At each end of a sealed linear unit, a steel band 46 mm wide and 0.2 mm thick has to be gripped flat and let go again for service. It enters a pocket 53 mm wide and 6.4 mm high with rounded sides, and is pinched against the roof. Two M3 screws come down through the roof, 15 mm to either side of the middle, and the band's forked end slides round them. Their tips reach 3.7 mm below the roof. While the screws are loose, the band lies 0.5 mm below the roof and must slip in freely over this part, which nobody can reach by hand. At six of the eight ends, two of the M5 screws that hold the end to its beam also cross the pocket, along the beam. They lie 17 mm to either side of the middle, stand 2.2 mm above the pocket's floor, and go in after this part. Four units with two ends each make 400 parts a year.

The part works as a long nut: a bar that the two screws draw up under the band. It is 48 mm long, so it grips the band's whole width, 8 mm wide and 3 mm thick, with M3 threads right through. Steel gives those threads six turns that stand repeated loosening, which aluminium would do less well.

Left loose before the M5 screws are in, or at any time at the two ends where none cross the pocket, a plain bar would drop to the pocket's floor. There the M3 screws' tips would enter it by only 0.3 mm, less than one turn of thread, and at the other six ends it would block the M5 screws. A foot 20 mm long and 2.5 mm high under its middle prevents both. Standing on it, the bar's top is 6.4 − 5.5 = 0.9 mm below the roof. That is 0.2 mm under the band, which slips in freely, and the screws stay 2.8 mm in their threads. The bar's underside passes 2.5 − 2.2 = 0.3 mm above the M5 screws, and the foot stands between them with 17 − 2.5 − 10 = 4.5 mm to spare on each side.

The top edges are chamfered by 0.5 mm so the band does not catch. It is milled from S235 bar and zinc plated.

CAD program (FreeCAD, mm):

```python
"""Band bar."""

import FreeCAD as App
import Part
from FreeCAD import Vector

LEAD_IN = 0.5
STRIP_R = 1

BAND_SCREW_Y = 15
BAR_L, BAR_W, BAR_T = 48, 8, 3  # the bar that pinches the band against its pocket's roof
BAR_FOOT = (20, 2.5)  # long, high: on this the loose bar stands within reach of its M3 screws, and above the M5 screws that cross the pocket
BAR_HOLE_D = 3


part = Part.makeBox(BAR_W, BAR_L, BAR_T, Vector(-BAR_W / 2, -BAR_L / 2, 0))
corners = [e for e in part.Edges if abs(e.CenterOfMass.z - BAR_T / 2) < 0.01]
part = part.makeFillet(STRIP_R, corners)
top = [e for e in part.Edges if e.CenterOfMass.z > BAR_T - 0.01]
part = part.makeChamfer(LEAD_IN, top)

foot = Part.makeBox(BAR_W, BAR_FOOT[0], BAR_FOOT[1], Vector(-BAR_W / 2, -BAR_FOOT[0] / 2, -BAR_FOOT[1]))
part = part.fuse(foot).removeSplitter()

for y in (-BAND_SCREW_Y, BAND_SCREW_Y):
    part = part.cut(Part.makeCylinder(BAR_HOLE_D / 2, BAR_T, Vector(0, y, 0)))

result = part
Part.show(result)
```
